When a lathe loader's gripper lets go of a blank, this piece keeps pushing the blank against the chuck's stop.

What it has to do and fit:
- Bear on the flat end of blanks up to 80 mm across, with up to 40 N, even if only one edge touches.
- Sit on three sprung guide pins, 6 mm across with M3 threads, at 21 mm radius and at 60°, 180° and 300°.
- Move back 5 mm until it rests flat on the gripper's front cover. That cover has three button-head screws, 5.7 mm across and 1.65 mm high, at 12.5 mm radius on the same angles.
- Leave room for the fingers at 0°, 120° and 240°, which are 13 mm wide and close to 14 mm from the axis.
- Nothing may stand out of its front face.
- Coolant and chips; 400 a year.

The fingers leave three gaps, so the plate has three arms, one over each pin. They reach 38 mm from the axis, which supports a large blank near its rim. Curves of 18 mm radius between the arms keep the plate's edge at 10.6 mm where a finger closes to 14.

It is cut by laser from 4 mm stainless 304, which needs no coating to survive coolant. The weakest section is beside the window for the cover's screw, where 7.1 mm of the arm's width is left. With all 40 N on one tip, 25.5 mm away, it sees at most 40 × 25.5 / (7.1 × 4² / 6) = 54 MPa, so the star stays flat.

Three 6.4 mm windows let the cover's screw heads dip in, and the star can rest fully on the cover. The pins' screws are countersunk, which keeps the front face clear for the blank.

CAD program (build123d, mm):

```python
"""Pusher star."""

import math
from build123d import *

CLEAR = {3: 3.4, 4: 4.5, 5: 5.5, 6: 6.6}
ARM_ANGLES = (60, 180, 300)
STAR_R = 38
STAR_ARM = 13.5
STAR_BLEND = 18
STAR_T = 4
LID_SCREW_R = 12.5
GUIDE_R = 21


def polar(r, angle, z=0):
    return Vector(r * math.cos(math.radians(angle)), r * math.sin(math.radians(angle)), z)


def three_arms(reach, width, blend, first):
    with BuildSketch() as arms:
        with PolarLocations(0, 3, first):
            Rectangle(reach, width, align=(Align.MIN, Align.CENTER))
        fillet([v for v in arms.vertices() if Vector(v).length < width], blend)
    return arms.sketch


STAR_SINK_D, STAR_WINDOW_D = 6.8, 6.4

with BuildPart() as star:
    with BuildSketch() as outline:
        add(three_arms(STAR_R, STAR_ARM, STAR_BLEND, ARM_ANGLES[0]))
        fillet([v for v in outline.vertices() if Vector(v).length > STAR_R], 1)
        with PolarLocations(LID_SCREW_R, 3, ARM_ANGLES[0]):  # the front cover's screw heads dip in here
            Circle(STAR_WINDOW_D / 2, mode=Mode.SUBTRACT)
    extrude(amount=STAR_T)
    with Locations(*[polar(GUIDE_R, a, STAR_T) for a in ARM_ANGLES]):
        CounterSinkHole(CLEAR[3] / 2, STAR_SINK_D / 2, counter_sink_angle=90)

result = star.part
```
